A tap changer hangs in a transformer's tank. Its gearbox stands on the earthed head, and the gears that it drives lie at the foot, at high voltage. This part carries the torque from one to the other.

- Ends: two steel ferrules face each other, 851 mm apart. Each has a socket of 38 mm bore, 36 mm deep, and two parallel 8 mm cross holes, 10 and 26 mm behind its open face. The upper pair is turned 90° from the lower.
- Torque: 60 N m in either direction, at one turn in 5.2 s.
- Voltage between the ferrules: tests at 140 kV AC and 350 kV impulse.
- Live parts beside it, both at the lower ferrule's voltage: the output band passes 48 mm from the shaft's axis, and its top edge lies 425 mm below the upper ferrule's face. Under the band, 275 mm above the lower ferrule's face, the nut of an output terminal ends 28.5 mm from the axis.
- Surroundings: the tank's oil, up to 105 °C.
- Fitting: it goes down through a 56 mm hole.
- Quantity: 300 a year.

The part must insulate and turn at once, so it is a solid rod of pultruded glass fibre. The output band, 24 mm from its side, holds the rod's lower part near the lower ferrule's voltage. So nearly all of the impulse test falls on the 425 mm between the band and the upper ferrule, a mean of 350 / 425 = 0.82 kV/mm, and not on the full 851 mm.

The rod is bought at its finished 48 mm, which clears the terminal's nut by 28.5 - 24 = 4.5 mm, and only the ends are turned, to 37.94 mm for the 38 mm sockets. They are 35 mm long in sockets of 36, so the shoulders meet the ferrules' faces first and set the length.

Two 8 mm cross holes at each end take the drive. They cut the end's polar moment from 203,000 to 165,000 mm⁴, so 60 N m gives 60,000 x 19 / 165,000 = 7 MPa in torsion, before the stress rise at the hole's edge. Each pin carries half the torque and presses on the rod with at most 6 x 30,000 / (8 x 37.94²) = 16 MPa. Both are low, as they should be in a rod whose fibres all run lengthwise.

The model, in OpenSCAD:

```openscad
// Outside shaft.

$fn = 96;

PLAY = 0.06;
CROSS_PIN_D = 8;
SHAFT_D = 48;
SHAFT_END_D = 38;
FERRULE_D = 50;
FERRULE_SOCKET = 36;
SHAFT_Z = 1112;  // height in the tap changer of the lower ferrule's face, which is z = 0 in this model
SHAFT_TOP = 1963;  // height in the tap changer of the upper ferrule's face

// [angle, z] of each cross pin
FERRULE_PINS = [
    [-100, SHAFT_Z - 26],
    [-100, SHAFT_Z - 10],
    [-10, SHAFT_TOP + 10],
    [-10, SHAFT_TOP + 26]
];

// A shaft with a thinner end below z = 0 and above length, chamfered at both ends and at its shoulders.
module stepped(d, length, end_d, end, lead = 1, edge = 0.5) {
    r = d / 2;
    end_r = end_d / 2;
    rotate_extrude()
        polygon([
            [0, -end],
            [end_r - lead, -end],
            [end_r, -end + lead],
            [end_r, 0],
            [r - edge, 0],
            [r, edge],
            [r, length - edge],
            [r - edge, length],
            [end_r, length],
            [end_r, length + end - lead],
            [end_r - lead, length + end],
            [0, length + end]
        ]);
}

module outside_shaft() {
    length = SHAFT_TOP - SHAFT_Z;
    end = FERRULE_SOCKET - 1;
    difference() {
        stepped(SHAFT_D, length, SHAFT_END_D - PLAY, end);
        for (pin = FERRULE_PINS)
            translate([0, 0, pin[1] - SHAFT_Z])
                rotate([0, 90, pin[0]])
                    cylinder(d = CROSS_PIN_D, h = FERRULE_D, center = true);
    }
}

outside_shaft();
```
